The power electronics of a small boat stand on a removable shelf inside the port quarter. A dealer must be able to take it out through the hatchway with everything on it.

Datum is the inboard aft support; x forward, y outboard. The aft supports, at (0, 0) and (0, 60), are fixed studs with a 6 mm body and a 12 mm flange, 2.2 mm above the seat. Nobody can reach them, as the hatchway starts at x = 192. Forward there are M4 threads at (271, 0) and (271, 60), level with the aft seats. Each pair sits on a bar 10 mm wide along x, from y = -22 to 96, whose top is the seat.

Each unit has two M4 screws along x: speed controller at (108, 7), pitch 112 mm; contactor (123, 82), 62 mm; combiner (222, 10), 68 mm; fuse holder (43, 90), 52 mm. Together they weigh 0.77 kg. The combiner is the widest, 56 x 76 mm.

Room: x from -30 to 289, y from -60 to 145. The battery tray that bounds it forward is taken out before the shelf. Slamming reaches 5 g, and the air is damp. 150 boats a year.

The aft end has to let go without a tool. Two slots, 6.5 mm wide and open to the aft edge, slide under the studs' flanges, so removing two forward screws frees the shelf. That fixes the sheet at 2 mm, to pass under the 2.2 mm gap.

I cut it from 5052 aluminium, which folds well and needs no paint in damp air. It is 295 x 160 mm, enough for the four units and clear of everything round it.

At 5 g the units press with 38 N over a 271 mm span. A flat 2 mm sheet would sag about 2 mm if that sat in the middle. Folding both long edges up to 14 mm brings it below 0.1 mm, at about 11 MPa. The ends stay open, so two bends do.

Eight 5.4 mm holes take M4 clinch nuts from below. The units then screw down from above, and no loose nut can fall into the bilge. The nuts stand 2 mm under the sheet, though, and the combiner's forward one would meet the forward bar after 6 mm of the 18 mm slide that clears the studs' flanges. So the dealer lifts the forward edge 4 mm while sliding: that raises the nut by 3.6 mm, and takes up 0.15 mm of the 0.2 mm play under the flanges.

The model, in CadQuery:

```python
"""Port shelf. Its origin is the middle of its underside, with x forward and y outboard; the inboard aft support is at (-135.5, -45).
The places listed below are measured in the boat, where that support is at (82, 150)."""

import cadquery as cq

SIDES = (1, -1)
SADDLE_HOLES = (150, 210)
SADDLE_XS = (82, 353, 381, 719)
TRAY_SHEET = 2
SHELF, SHELF_X, SHELF_Y = (295, 160), 217.5, 195
SHELF_HIGH, KEEPER = 14, (6, 12, 1)  # a shelf's aft end slides under the flanges of two keepers
PORT_SHELF = {"Speed controller": (190, 157, 112), "Contactor": (205, 232, 62), "Combiner": (304, 160, 68), "Fuse holder": (125, 240, 52)}


def channel(length, width, high):
    """Sheet bent up along both sides; width is outside."""
    t = TRAY_SHEET
    outside, inside = (
        cq.Workplane("XY", origin=(0, 0, inset))
        .box(length, width - 2 * inset, high, centered=(True, True, False))
        .edges("|X and <Z")
        .fillet(2 * t - inset)
        for inset in (0, t)
    )
    return outside.cut(inside)


saddle_holes = [(SADDLE_XS[1] - SHELF_X, y - SHELF_Y) for y in SADDLE_HOLES]
unit_holes = [(x + end * pitch / 2 - SHELF_X, y - SHELF_Y) for x, y, pitch in PORT_SHELF.values() for end in SIDES]

part = channel(*SHELF, SHELF_HIGH)
for diameter, places in ((4.5, saddle_holes), (5.4, unit_holes)):
    part = part.cut(cq.Workplane("XY").pushPoints(places).circle(diameter / 2).extrude(TRAY_SHEET))

# Open to the aft edge, for the keepers. With its two forward screws and the battery tray out, a shelf leaves by the hatchway with all that stands on it.
slot_width = KEEPER[0] + 0.5
slots = (
    cq.Workplane("XY")
    .pushPoints([(-SHELF[0] / 2, y - SHELF_Y) for y in SADDLE_HOLES])
    .slot2D(2 * (SADDLE_XS[0] - SHELF_X + SHELF[0] / 2) + slot_width, slot_width)
    .extrude(TRAY_SHEET)
)

result = part.cut(slots)
```
